On a hand-held pipette, a ring under the volume wheel must lock the wheel at any setting when fingertips slide it up 2 mm. Heights are from the fixed face on which it rests.

- It slides on a fixed sleeve, 12.7 mm across at the foot and 12.4 near the top, which ends at 7.5. A 10.1 mm post continues above.
- Two fixed keys, 3 mm wide, 3.5 high and 15.6 over both, stop it turning.
- An O-ring in the sleeve, 13 mm outside, is centred at 6.1. It must hold the ring both up and down.
- The wheel's lower face is at 11.2. Its mouth has 50 tooth spaces, 2 mm deep, between 12.3 and 13.9 mm diameter, with pointed lands. Each space matches a tick of the volume scale, 0.02 µl from the next.
- The room round the ring is 16.6 mm across. Front and back it is open to the fingertips, 14.8 mm wide, from a height of 1.7 up.
- Turning the wheel takes up to 48 N mm.
- Ethanol wipes, steam at 121 °C; 5,000 needed yearly.

PVDF slides well, bears the steam and gives enough to be stripped off a mould core over a small ridge. That ridge is the detent. It narrows the 12.9 mm bore to 12.6 mm at a height of 5.1, 1 mm below the O-ring when the ring is down and 1 mm above it when up. It has to squeeze past the O-ring half way, so the ring stays at either end.

The ring is 10.8 mm high. Down, its teeth clear the wheel by 0.4 mm. Up, they enter 1.6 mm, and the shoulder at 9.2 meets the wheel's face and ends the travel. There are 50 teeth with roof-shaped ends, so they find their spaces wherever the wheel was left. The spaces are 7.2° apart, so the lock holds every tick but misses the settings between: there it turns the wheel by up to 3.6°, or 0.01 µl. Finer teeth would only lessen this, so the instructions must tell the user to set the wheel on a tick before locking it.

The key slot is 3.2 mm wide and 3.5 high, which leaves 1.5 mm engaged when the ring is up. Two beads, 0.4 mm proud, give the fingertips a hold within the 16.6 mm room.

The model, in build123d:

```python
"""Lock ring. A ridge in its bore passes the sleeve's O-ring half way, and so holds it locked or free."""

from math import radians, tan
from build123d import *

DRAFT = 0.6
PLAY = 0.2  # running fits of mouldings
TICKS = 50
COVER_T = 1.5
KEY_H = 3.5
SLEEVE_D = 12.7
LOCK_SEAL_AT = 7.6
LOCK_TRAVEL = 2
LOCK_ROOT = 12
LOCK_TIP = 13.6
LOCK_RIDGE = 12.6
THUMBWHEEL_D = 16.2
LOCK_H = 9.2


def turned(*points):
    """A round solid from its half section, as (diameter, height)."""
    with BuildPart() as solid:
        with BuildSketch(Plane.XZ):
            Polygon(*[(d / 2, z) for d, z in points], align=None)
        revolve(axis=Axis.Z)
    return solid.part


def peg(d, z0, z1, taper=0):
    """A round of diameter d at z0, which narrows toward z1 by its taper."""
    return turned((0, z0), (d, z0), (d - 2 * abs(z1 - z0) * tan(radians(taper)), z1), (0, z1))


def prism(outline, z0, z1, taper=DRAFT):
    """The outline at z0, which narrows toward z1 by its taper."""
    with BuildPart() as solid:
        extrude(outline.face().moved(Pos(0, 0, z0)), z1 - z0, dir=(0, 0, 1))
        if taper:
            draft(solid.faces().sort_by(Axis.Z)[1:-1], Plane((0, 0, z0), z_dir=(0, 0, z1 - z0)), taper)
    return solid.part


def block(x0, x1, y0, y1, z0, z1):
    return Solid.make_box(x1 - x0, y1 - y0, z1 - z0, Plane((x0, y0, z0)))


def serration(root_d, tip_d):
    """The lock's teeth, one for each space in the wheel."""
    with BuildSketch() as sketch:
        Polygon(*[Vector(d / 2, 0).rotate(Axis.Z, (k + part) * 360 / TICKS) for k in range(TICKS)
                  for d, part in ((root_d, -0.4), (tip_d, -0.1), (tip_d, 0.1), (root_d, 0.4))], align=None)
    return sketch.sketch


def lead_in():
    """The V that opens a gap between the lock's teeth; two of them leave a tooth with a roof-shaped end."""
    with BuildPart() as wedge:
        with BuildSketch(Plane.YZ.offset(LOCK_TIP / 2 + PLAY)):
            Polygon((-0.45, 0), (0.45, 0), (0, 0.75), align=None)
        extrude(amount=-1.1)
    return wedge.part


d, bore, top = THUMBWHEEL_D - 0.6, SLEEVE_D + PLAY, LOCK_H + LOCK_TRAVEL - 2 * PLAY
ridge = LOCK_SEAL_AT - COVER_T - LOCK_TRAVEL / 2
with BuildPart() as ring:
    add(prism(serration(LOCK_ROOT - 0.1, LOCK_TIP), LOCK_H, top, 0))
    with Locations((0, 0, top)), PolarLocations(0, TICKS, 180 / TICKS):
        add(lead_in(), rotation=(180, 0, 0), mode=Mode.SUBTRACT)
    add(peg(LOCK_ROOT, LOCK_H, top))
    with BuildSketch(Plane.XZ):  # two beads for the fingertips
        with BuildLine():
            Polyline((d / 2, LOCK_H), (0, LOCK_H), (0, 0), (d / 2, 0), (d / 2, LOCK_H - 6))
            for z in (LOCK_H - 6, LOCK_H - 3):
                ThreePointArc((d / 2, z), (d / 2 + 0.4, z + 1.5), (d / 2, z + 3))
        make_face()
    revolve(axis=Axis.Z)
    add(turned((0, 0), (bore + 0.1, 0), (bore, ridge - 1.5), (LOCK_RIDGE, ridge), (bore, ridge + 1.5), (bore, LOCK_H - 1.4),
               (10.3, LOCK_H - 1.4), (10.3, 12), (0, 12)), mode=Mode.SUBTRACT)
    add(block(-9, 9, -1.6, 1.6, 0, KEY_H), mode=Mode.SUBTRACT)

result = ring.part
```
